This part joins the output of a strain-wave reducer to a robot's forearm and turns in the bearing that carries the forearm. Positions run along the forearm axis.

- Reducer output at 227.5: pilot Ø46, 4 high, twelve M5 threads on a 57 mm circle, and a Ø4 pin at radius 28.5, between two of them.
- Bearing bore Ø80, from 227.5 to 243.5. The inner ring must be clamped, through a 1.7 mm shim ahead of it. Rings come up to 0.1 narrow, so each shim comes with 0.3 of stock and is ground to suit its bearing and hub, for a nip of 0.01 to 0.03. The part is slid in last.
- A lip seal for Ø90 lies between 246 and 254, where the fixed housing ends.
- The forearm casting begins at 265: recess Ø90, 5 deep, six M8 screws on a 126 mm circle, entering 9 mm, and a Ø6 pin at radius 63.
- A cable tube is pressed into the middle, Ø25 over 15 mm.
- 98 N m of torque, 700 N m of bending.
- Yearly need: 300.

A seal runs on it, a bearing slides over it and M8 screws hold in a thin flange. All three ask for steel, so it is turned from C45 bar. The seal track is induction-hardened to at least 45 HRC, or the lip would wear a groove in it; then journal, track and bore are ground.

The journal is Ø79.99, 0.01 under the bearing, so the hub slides in by hand. Its shoulder at 245.18 presses shim and inner ring against the reducer's output when the twelve M5 screws are tightened. At about 6.5 kN each they hold 12 × 6.5 × 0.15 × 28.5 = 333 N m by friction, against 98.

The track is Ø90. The flange, Ø150 and 9.5 mm thick, starts at 255.5, 1.5 clear of the housing. Its M8 threads go right through. Bending puts 2 × 700 / (6 × 0.063) = 3.7 kN on the worst one.

The front is hollowed to Ø70, which sinks the M5 heads and leaves a 15.5 mm web to grip the tube.

The model, in build123d:

```python
"""J4 hub. The forearm's flange; its screws clamp the shim and the bearing's inner ring against the output of the J4 reducer; z is the position along the forearm axis."""

import math
from collections import namedtuple
from build123d import *

FIT = 0.04  # play of a pilot in its bore
JOINT_PLAY = 0.12  # of the pilots between the forearm's pieces
SLIP_FIT, RING_NIP = 0.01, 0.02  # g5 in the crossed roller bearing, and by how much its rings are clamped
Thread = namedtuple("Thread", "pitch drill clear spot head key")
METRIC = {3: Thread(0.5, 2.5, 3.4, 6.5, 5.5, 2.5), 4: Thread(0.7, 3.3, 4.5, 8, 7, 3), 5: Thread(0.8, 4.2, 5.5, 10, 8.5, 4), 6: Thread(1, 5, 6.6, 11, 10, 5),
          8: Thread(1.25, 6.8, 9, 15, 13, 6), 10: Thread(1.5, 8.5, 11, 18, 16, 8), 12: Thread(1.75, 10.2, 13.5, 20, 18, 10), 16: Thread(2, 14, 18, 26, 24, 14)}
Reducer = namedtuple("Reducer", "flange flange_t body body_h spigot spigot_h out out_h pcd holes screw out_screw")
J1_REDUCER = Reducer(250, 22, 200, 53, 200, 15, 176, 60, 232, 12, 10, 12)
J2_REDUCER = Reducer(222, 18, 190, 46, 190, 20, 160, 52, 206, 16, 8, 10)
J3_REDUCER = Reducer(190, 18, 150, 46, 160, 20, 130, 52, 175, 16, 8, 8)
J4_REDUCER = Reducer(110, 9, 76, 9, 90, 27.5, 88, 15.5, 102, 12, 4, 5)  # it has no output bearing of its own
J5_REDUCER = Reducer(93, 8, 72, 26, 72, 12, 54, 29, 82, 6, 5, 6)
J6_REDUCER = Reducer(79, 8, 60, 26, 62, 12, 45, 29, 71, 6, 4, 4)
OUT_PILOT, OUT_PILOT_H = {J4_REDUCER: 46, J5_REDUCER: 20}, 4  # spigots on two outputs
Dowel = namedtuple("Dowel", "d length r angle")
OUT_DOWEL = {J1_REDUCER: Dowel(10, 20, 70, 20), J2_REDUCER: Dowel(10, 20, 60, 96), J3_REDUCER: Dowel(8, 20, 48, 96),
             J4_REDUCER: Dowel(4, 8, 28.5, 15), J5_REDUCER: Dowel(4, 8, 20.5, 22.5), J6_REDUCER: Dowel(4, 8, 18, 270)}
Bearing = namedtuple("Bearing", "bore outside width")
J4_BEARING = Bearing(80, 120, 16)
Seal = namedtuple("Seal", "bore outside width")
J4_SEAL = Seal(90, 110, 8)
J4_SEAT = 212
NOSE_FRONT = 254
HUB_R, HUB_WEB = 75, 20.5
TUBE_D = 25
EXTENSION_X = 265
JOINT_PCD = 126
JOINT_PILOT = 90
PILOT_H = 4
JOINT_DOWEL = Dowel(6, 16, JOINT_PCD / 2, 180)


def top(z, x=0, y=0):
    return Plane((x, y, z), (1, 0, 0), (0, 0, 1))


def under(z, x=0, y=0):
    return Plane((x, y, z), (1, 0, 0), (0, 0, -1))


def front(x, y=0, z=0):
    return Plane((x, y, z), (0, 1, 0), (1, 0, 0))


def polar(r, angle):
    return r * math.cos(math.radians(angle)), r * math.sin(math.radians(angle))


def ring(pcd, count, start=0):
    return [polar(pcd / 2, start + 360 * k / count) for k in range(count)]


def on(plane, spots):
    return [plane.from_local_coords(Vector(*spot)) for spot in spots]


def places(plane, points):
    """Where the points fall on the plane, each as a place that looks the plane's way."""
    return [plane.location * Pos(p.X, p.Y) for p in (plane.to_local_coords(Vector(q)) for q in points)]


def outline(points, r=0):
    """A polygon with round corners; a third number gives a corner its own radius."""
    edges, ends = [], []
    for before, here, after in zip([points[-1], *points], points, [*points[1:], points[0]]):
        p, radius = Vector(*here[:2]), here[2] if len(here) > 2 else r
        u, v = (Vector(*before[:2]) - p).normalized(), (Vector(*after[:2]) - p).normalized()
        half = math.radians(u.get_angle(v)) / 2
        ends.append((p + u * (radius / math.tan(half)), p + v * (radius / math.tan(half))))
        if radius:
            edges.append(Edge.make_three_point_arc(ends[-1][0], p + (u + v).normalized() * (radius / math.sin(half) - radius), ends[-1][1]))
    edges += [Edge.make_line(a[1], b[0]) for a, b in zip(ends, [*ends[1:], ends[0]]) if (a[1] - b[0]).length > 1e-6]
    return upright(Face(Wire(edges)))


def upright(face):
    return face if face.normal_at().Z > 0 else -face


def spun(plane, profile, r=0):
    """A profile of (radius, height) or (radius, height, corner radius), revolved about the plane's normal."""
    return Solid.revolve(Plane.XZ * outline(profile, r), 360, Axis.Z).moved(plane.location)


def cut(*shapes):
    add(list(shapes), mode=Mode.SUBTRACT)


def drilled(plane, points, m, depth, sunk=0, spot=None):
    """Clearance holes for screws whose heads bear on the plane; sunk: how high the counterbore rises."""
    r, s = METRIC[m].clear / 2, (spot or METRIC[m].spot) / 2
    hole = spun(Plane.XY, [(0, -depth - 0.5 - 0.364 * r), (r, -depth - 0.5), *([(r, 0), (s, 0), (s, sunk), (0, sunk)] if sunk else [(r, 1), (0, 1)])])
    cut(*[hole.moved(place) for place in places(plane, points)])


def tapped(plane, points, m, depth, pitch=None, pilot=None, over=1):
    """Threads of that depth; the tap drill runs on for three pitches, or to pilot."""
    r = (m - pitch if pitch else METRIC[m].drill) / 2
    deep = pilot or depth + 3 * (pitch or METRIC[m].pitch)
    hole = spun(Plane.XY, [(0, -deep - 0.364 * r), (r, -deep), (r, -depth), (m / 2, -depth), (m / 2, over), (0, over)])
    cut(*[hole.moved(place) for place in places(plane, points)])


def reamed(plane, points, d, depth):
    hole = spun(Plane.XY, [(0, -depth - 0.182 * d), (d / 2, -depth), (d / 2, 1), (0, 1)])
    cut(*[hole.moved(place) for place in places(plane, points)])


def dowel_spot(dowel):
    return [polar(dowel.r, dowel.angle)]


def dowel_hole(plane, pattern, dowel, depth=None):
    """In the plane; pattern is the plane that the dowel's place is given in."""
    reamed(plane, on(pattern, dowel_spot(dowel)), dowel.d, depth or dowel.length / 2 + 1)


def turned(plane, outside, inside):
    """A turned body: both profiles are (diameter, height), from the lower end to the upper."""
    add(spun(plane, [(d / 2, h) for d, h in outside + inside[::-1]]))


def three_groups(outer, inner, spread, start):
    return [polar(r, start + 120 * k + turn) for k in range(3) for r, turn in ((outer, -spread), (outer, 0), (outer, spread), (inner, -0.7 * spread), (inner, 0.7 * spread))]


OUT_HOLES = {J1_REDUCER: ring(140, 9), J2_REDUCER: three_groups(68, 49, 18, 36), J3_REDUCER: three_groups(52, 36, 20, 36),
             J4_REDUCER: ring(57, 12), J5_REDUCER: ring(32, 8), J6_REDUCER: ring(22, 6)}
JOINT_ANGLES = range(30, 360, 60)
JOINT_SCREWS = on(front(0), [polar(JOINT_PCD / 2, a) for a in JOINT_ANGLES])
J4_OUT_X, J4_SHIM_T = J4_SEAT + J4_REDUCER.out_h, 1.7
J4_SHOULDER_X, HUB_RIM = J4_OUT_X + J4_BEARING.width - RING_NIP, NOSE_FRONT + 1.5
HUB_SHOULDER_X = J4_SHOULDER_X + J4_SHIM_T
HUB_JOURNAL, TUBE_SEAT_X = J4_BEARING.bore - SLIP_FIT, J4_OUT_X + OUT_PILOT_H + 1

low, rim, high, floor = J4_OUT_X, HUB_RIM, EXTENSION_X + PILOT_H, J4_OUT_X + HUB_WEB
pilot, recess, track = JOINT_PILOT - JOINT_PLAY, OUT_PILOT[J4_REDUCER] + FIT, J4_SEAL.bore
with BuildPart() as hub:
    turned(Plane.XY, [(HUB_JOURNAL - 1.6, low), (HUB_JOURNAL, low + 1), (HUB_JOURNAL, HUB_SHOULDER_X), (track - 2, HUB_SHOULDER_X), (track, HUB_SHOULDER_X + 1.8), (track, rim),
                      (2 * HUB_R - 3, rim), (2 * HUB_R, rim + 1.5), (2 * HUB_R, EXTENSION_X - 1), (2 * HUB_R - 2, EXTENSION_X), (pilot, EXTENSION_X), (pilot, high - 0.8), (pilot - 1.6, high)],
           [(recess + 1.2, low), (recess, low + 0.6), (recess, TUBE_SEAT_X), (TUBE_D, TUBE_SEAT_X), (TUBE_D, floor - 0.5), (TUBE_D + 1, floor), (70, floor), (70, high - 1), (72, high)])
    drilled(top(floor), on(Plane.XY, OUT_HOLES[J4_REDUCER]), J4_REDUCER.out_screw, HUB_WEB)
    tapped(top(EXTENSION_X), [(p.Y, p.Z, 0) for p in JOINT_SCREWS], 8, EXTENSION_X - rim + 2.5)
    dowel_hole(under(low), Plane.XY, OUT_DOWEL[J4_REDUCER])
    dowel_hole(top(EXTENSION_X), Plane.XY, JOINT_DOWEL, EXTENSION_X - rim + 1)

result = hub.part
```
